We need a holder for the cables that rise through the middle of a robot's turning waist. It turns with the turret, 180 degrees each way, while the tube around the cables stands still. The cables must twist only below it, and never rub on the tube's rim.

Datum: the waist axis and the turret's flat top face, z = 0.

- Tube: bore 67 mm from z = -23 to -1, flaring above. Its rim is 80 mm across and ends at z = +5.
- Turret face: flat from 51 to 75 mm radius, with two M6 threads, 11 mm deep, at x = 64, y = +/-10.
- Cables: two bundles, 26 and 27 mm across. The thickest cable is 13 mm. Most cables already have plugs at both ends.
- Load: 1.6 m of each bundle hangs free, at most 15 N each.

The hall is dusty, 5 to 45 C. We build 40 a year.

Plugs on both ends rule out closed holes, so each cable has to enter from the side. Two jaws of 26 and 27 mm sit 15 mm either side of the axis in a 64 mm disc, 24 mm thick. Each opens outward through a 14 mm slot, which passes the 13 mm cable. Once the disc is in the tube, the wall lies only 1.5 mm away and shuts the slots. But that wall stands still: a 13 mm cable can slip some 5 mm out into its slot and rub on it as the turret turns. So each bundle also gets a cable tie close above and close below the disc, before that goes down the tube, with the heads turned away from the wall and the arm.

An arm 20 mm wide and 14 mm thick climbs out of the bore and crosses the standing rim with 1 mm to spare. It ends in a 20 mm foot, flush with the arm's top, with two 6.6 mm holes for M6 x 30 screws.

The weakest place is where the arm meets the foot, 14 mm thick. The hanging 30 N, 52 mm away, bends it to some 2.4 MPa, which PA12 bears. But the load is steady, and PA12 creeps: its modulus falls from 1700 to some 700 MPa. An arm 9 mm thick would then bend so far that the disc's lower edge moves about 1.7 mm sideways, and rubs on the standing tube 1.5 mm away. With 14 mm, the edge moves about 0.5 mm. Warmth softens PA12 further: should 45 C halve the modulus once more, the edge moves about 1 mm, and still runs free.

The bundles fill their jaws; whether friction alone holds them is to be tested. At 40 a year, powder printing in PA12 avoids a mould.

The part in CadQuery (millimetres):

```python
"""Harness carrier. The cables go one by one through a slot into their jaw, which they fill, and a cable tie above and below the disc keeps each bundle together; an arm reaches over the cable tube's rim, and is screwed to the turret. Here the turret's top face lies at z = 378, not at 0."""

import cadquery as cq

CLEAR = {3: 3.4, 4: 4.5, 5: 5.5, 6: 6.6, 8: 9, 10: 11, 12: 13.5, 16: 17.5, 20: 22}

BUNDLES = (26, 27)
DOME_Z = 378
CARRIER_Z, CARRIER_JAWS, CARRIER_SCREWS = 365, (-15, 15), [(64, -10), (64, 10)]  # the turret holds both bundles in the cable tube's mouth, so that they twist only where they hang free

carrier = cq.Workplane("XY", origin=(0, 0, CARRIER_Z - 12)).circle(64 / 2).extrude(24)
for y, bundle in zip(CARRIER_JAWS, BUNDLES):
    carrier = (
        carrier
        .moveTo(0, y).circle(bundle / 2).extrude(24, combine="cut")
        .moveTo(0, 2 * y).rect(14, 30).extrude(24, combine="cut")
    )

# thick, as PA12 creeps under the hanging cables
arm = (
    cq.Workplane("XZ")
    .moveTo(16, CARRIER_Z)
    .lineTo(30, CARRIER_Z)
    .lineTo(30, DOME_Z + 6 - 2)
    .tangentArcPoint((30 + 2, DOME_Z + 6), relative=False)
    .lineTo(56, DOME_Z + 6)
    .lineTo(56, DOME_Z + 20)
    .lineTo(16 + 11, DOME_Z + 20)
    .tangentArcPoint((16, DOME_Z + 20 - 11), relative=False)
    .close()
    .extrude(10, both=True)
)

foot = (
    cq.Workplane("XY", origin=(0, 0, DOME_Z))
    .center(62, 0)
    .rect(20, 36)
    .extrude(20)
    .edges("|Z")
    .fillet(6)
)

screws = (
    cq.Workplane("XY", origin=(0, 0, DOME_Z))
    .pushPoints(CARRIER_SCREWS)
    .circle(CLEAR[6] / 2)
    .extrude(20)
)

result = carrier.union(arm).union(foot).cut(screws)
```
